- Two of these, side by side, pull the crank of one digit in a prosthetic hand. Ten go into each hand: 2,500 a year.
- One end swings on a nut's trunnion, 2.95 mm across. The other is held tight on a 2 mm hardened pin, 15 mm away.
- Each runs in a gap of 1.2 mm between the nut's side and a housing wall.
- At the trunnion end a ledge of the nut overhangs the link, 2.9 mm from the trunnion's centre.
- Pull on the pair: up to 1,560 N, when an open fingertip is pushed back. The pair should share it evenly.
- Sweat reaches the joint. It is greased at assembly only.

At 780 N each in a 1.2 mm gap, the link has to be thin and strong. Hard 301 strip, 1 mm thick, leaves 0.2 mm of play in all and resists sweat without a coating.

The eyes decide the strength. Round the 3 mm trunnion hole the eye has 2.5 mm radius, which leaves 2 mm² of metal: 780 / 2 = 390 MPa. Round the pin the radius is 2.1 mm, with 2.2 mm² and 355 MPa. The 3 mm waist carries 260 MPa. All are well below the yield of hard strip. The trunnion eye also stays 0.4 mm clear of the nut's ledge.

The outline is laser cut. A laser hole is not round enough for a bearing or a press fit, so both eyes are drilled and reamed in one jig. That also gives both links of a pair the same 15 mm, without which one would carry most of the load. The pin's hole is 0.02 mm under size, for the press.

The model, in build123d:

```python
"""Drive link."""

import math
from build123d import *

LINK_L, LINK_T, LINK_EYE, LINK_WAIST, TRUNNION_D, TRUNNION_EYE = 15, 1, 2.1, 3, 3, 2.5  # a link on each side of the screw
PIN_D = 2
PIN_PRESS = 0.02


def polar(r, angle, at=(0, 0)):
    return at[0] + r * math.cos(math.radians(angle)), at[1] + r * math.sin(math.radians(angle))


def heading(a, b):
    return math.degrees(math.atan2(b[1] - a[1], b[0] - a[0]))


def belt(circles, plane=Plane.XY):
    """The outline that wraps circles (x, y, radius) anticlockwise; radius 0 is a corner, a negative one a hollow."""
    runs = []
    for a, b in zip(circles, [*circles[1:], circles[0]]):
        out = heading(a, b) - math.degrees(math.acos((a[2] - b[2]) / math.dist(a[:2], b[:2])))
        runs.append((polar(a[2], out, a), polar(b[2], out, b), polar(1, out + 90), b[2]))
    with BuildSketch() as s:
        with BuildLine():
            for (start, end, along, r), following in zip(runs, [*runs[1:], runs[0]]):
                Line(start, end)
                if r:
                    TangentArc(end, following[0], tangent=along)
        make_face()
    return plane * s.sketch


def link_side():
    waist = [(x, side * (LINK_WAIST / 2 + 3), -3) for side in (-1, 1) for x in (3.6, LINK_L - 3)[::-side]]
    return belt([(0, 0, TRUNNION_EYE), *waist[:2], (LINK_L, 0, LINK_EYE), *waist[2:]])


with BuildPart() as p:
    extrude(link_side(), LINK_T / 2, both=True)
    Hole(TRUNNION_D / 2)
    with Locations((LINK_L, 0)):
        Hole((PIN_D - PIN_PRESS) / 2)

result = p.part
```
